We need 6,000 pistons a year for the cylinder that sets a hydraulic pump's stroke with mineral oil at 250 bar, and 315 bar in peaks. The datum is the inner face of the plug that closes the cylinder, where the piston rests at full stroke: the 26 mm iron bore runs from 6 to 37 mm, oil enters through a wider relief before it, and beyond it the bore opens into the pump's case. The piston moves 15.4 mm and pushes a 10 mm rod with 9.9 mm ball ends, whose near ball is centred 12 mm from the plug at rest and which leans by up to 3°; at assembly this rod is in place first, and its ball may lie against the bore's wall.

At 250 bar the piston pushes with 531 mm² × 25 MPa = 13.3 kN, and at 3° the rod answers with about 0.7 kN sideways. I sink the rod's socket deep into the piston, so the ball's centre stays inside the bore over the whole travel and the side force cannot tip it.

The piston is 34 mm long. Pushed fully out, it still has about 19 mm of its full diameter in the bore. It has 0.03 mm of play and no seal ring, since a little oil may leak into the case.

At rest only a 12 mm pad touches the plug. The 2 mm gap round it lets oil act on most of the face at once.

The piston itself hides the rod's ball as it goes in. The open end is therefore a funnel, 21 mm wide and narrowing to 14 mm, which catches the ball even from the bore's wall.

I turn it from 16MnCr5, mill the socket with a ball cutter, then case-harden it and grind the outside.

CAD program (build123d, mm):

```python
"""Control piston."""

from build123d import *

PLAY = 0.03
CONTROL_D = 26
CONTROL_L = 34
CONTROL_SOCKET = 12
CONTROL_MOUTH = 14
CONTROL_PAD = (12, 2)
FUNNEL_D, FUNNEL_L = 21, 6  # gathers the rod's ball from the bore's wall
SOCKET_R = 5


def turned(*outline):
    """A solid of revolution about z, from (radius, z) corners."""
    with BuildPart() as piece:
        with BuildSketch(Plane.XZ):
            Polygon(*outline, align=None)
        revolve(axis=Axis.Z)
    return piece.part


CONTROL_R = (CONTROL_D - PLAY) / 2
CONTROL_PISTON = [(CONTROL_PAD[0] / 2, 0), (CONTROL_PAD[0] / 2 + CONTROL_PAD[1], CONTROL_PAD[1]), (CONTROL_R - 0.5, CONTROL_PAD[1]),
                  (CONTROL_R, CONTROL_PAD[1] + 1), (CONTROL_R, CONTROL_L - 1), (CONTROL_R - 0.5, CONTROL_L)]
FUNNEL = [(FUNNEL_D / 2, CONTROL_L), (CONTROL_MOUTH / 2, CONTROL_L - FUNNEL_L)]

with BuildPart() as piston:
    add(turned((0, 0), *CONTROL_PISTON, *FUNNEL, (CONTROL_MOUTH / 2, CONTROL_SOCKET), (0, CONTROL_SOCKET)))
    with Locations((0, 0, CONTROL_SOCKET)):
        Sphere(SOCKET_R, mode=Mode.SUBTRACT)

result = piston.part
```
